Our outdoor battery cabinet blows warm air out low at the rear, and draws some of its cooling air up through the floor from the tunnel between its two skids. Design the piece that closes the rear of that tunnel, so that warm air isn't drawn in again.

Measure from the cabinet's middle, the frame's front and the pad. The skids are H-beams, 110 mm high with 8 mm flanges, and end 1,400 mm back. Their webs' inner faces stand 407 mm either side of the middle; the flanges reach in to 360 mm. Two M10 screws go up through the upper flanges into the frame, 383 mm either side and 1,355 mm back. The piece can share them, but their heads must stay in reach from behind. It goes in from the rear, with the skids already on.

It bears only its own weight, in rain and dust at -20 to +40 °C. We need 500 a year.

The job is to block air, with almost no load, so one sheet with a single fold will do: 2 mm S235, laser-cut, bent and powder coated against the rain.

The upper flange lies under the skids' top flanges and has two 11 mm holes for the M10 screws. It points rearward from the upright leg, which stands 1,330 mm back. The screws are therefore behind the leg, where a key reaches them.

The sheet is 808 mm wide, which leaves 3 mm to each web. Its lower edge hangs 11 mm above the pad, 3 mm clear of the skids' lower flanges, so it slides in between the flanges from the rear.

It doesn't seal. Between the skids 11 mm stays open at the pad and 8 mm under the frame, together 19 of the tunnel's 110 mm. That stops most of the warm air without any gasket.

CAD program (build123d, mm):

```python
"""Air apron. Hangs under the skids' upper flanges, on their two rear inner screws, which stay in reach behind it."""

import math
from build123d import *

FRAME_W = 920
FRAME_D = 1400
SIDES = (-1, 1)
CLEAR = {3: 3.4, 4: 4.5, 5: 5.5, 6: 6.6, 8: 9, 10: 11, 12: 13.5, 16: 18, 20: 22}  # ISO 273 clearance holes
SKID_H, SKID_W, SKID_WEB, SKID_FLANGE = 110, 100, 6, 8
SKID_X = (FRAME_W - SKID_W) / 2
SKID_INNER_X, SKID_INNER_Y = 383, 45
APRON_Y, APRON_T, APRON_CLEAR = (1372, 1330), 2, 3  # shuts the rear of the tunnel between the skids, so that warm air isn't drawn in again
CUT = Mode.SUBTRACT
ORIGIN = [(0, 0, 0)]
WAYS = {"+X": ((1, 0, 0), (0, 1, 0)), "-X": ((-1, 0, 0), (0, -1, 0)), "+Y": ((0, 1, 0), (-1, 0, 0)),
        "-Y": ((0, -1, 0), (1, 0, 0)), "+Z": ((0, 0, 1), (1, 0, 0)), "-Z": ((0, 0, -1), (1, 0, 0))}


def at(x=0, y=0, z=0, way="+Z", spin=0):
    """A place whose z points along way; on an upright face its y points up."""
    return Location(Plane((x, y, z), x_dir=WAYS[way][1], z_dir=WAYS[way][0])) * Rot(0, 0, spin)


def span(size, middle=0):
    return middle - size / 2, middle + size / 2


def boss(d, length, spots=ORIGIN, way="+Z", mode=Mode.ADD):
    with Locations(*[at(*spot, way) for spot in spots]):
        Cylinder(d / 2, length, align=(Align.CENTER, Align.CENTER, Align.MIN), mode=mode)


def drill(d, depth, spots=ORIGIN, way="+Z"):
    boss(d, depth, spots, way, CUT)


def prism(sketch, axis, ends, mode=Mode.ADD):
    """Extrudes a section along X (drawn in y, z), Y (in x, z) or Z (in x, y)."""
    plane = {"X": Plane.YZ.offset(ends[0]), "Y": Plane.XZ.offset(-ends[1]), "Z": Plane.XY.offset(ends[0])}[axis]
    extrude(plane * sketch, amount=ends[1] - ends[0], dir=plane.z_dir, mode=mode)


def fold(path, t, axis, ends, r=None):
    """Sheet whose middle follows path, bent at the inside radius r, or at one thickness."""
    r = r or t
    points = [Vector(*p) for p in path]
    normals = [Vector(a.Y - b.Y, b.X - a.X).normalized() for a, b in zip(points, points[1:])]
    pairs = list(zip(normals[:1] + normals, normals + normals[-1:]))
    mitres = [(a + b) * (t / 2 / (1 + a.dot(b))) for a, b in pairs]
    with BuildSketch() as section:
        Polygon(*[p - m for p, m in zip(points, mitres)], *[p + m for p, m in zip(points, mitres)][::-1], align=None)
        for p, m, (a, b) in list(zip(points, mitres, pairs))[1:-1]:
            inward = m * math.copysign(1, a.cross(b).Z)
            fillet(section.vertices().sort_by_distance(p + inward)[0], r)
            fillet(section.vertices().sort_by_distance(p - inward)[0], r + t)
    prism(section.sketch, axis, ends)


z, (edge, leg) = SKID_H - SKID_FLANGE - APRON_T / 2, APRON_Y
with BuildPart() as apron:
    fold([(edge, z), (leg, z), (leg, SKID_FLANGE + APRON_CLEAR)], APRON_T, "X", span(2 * (SKID_X - APRON_CLEAR) - SKID_WEB))
    drill(CLEAR[10], APRON_T, [(s * SKID_INNER_X, FRAME_D - SKID_INNER_Y, z - APRON_T / 2) for s in SIDES])

result = apron.part
```
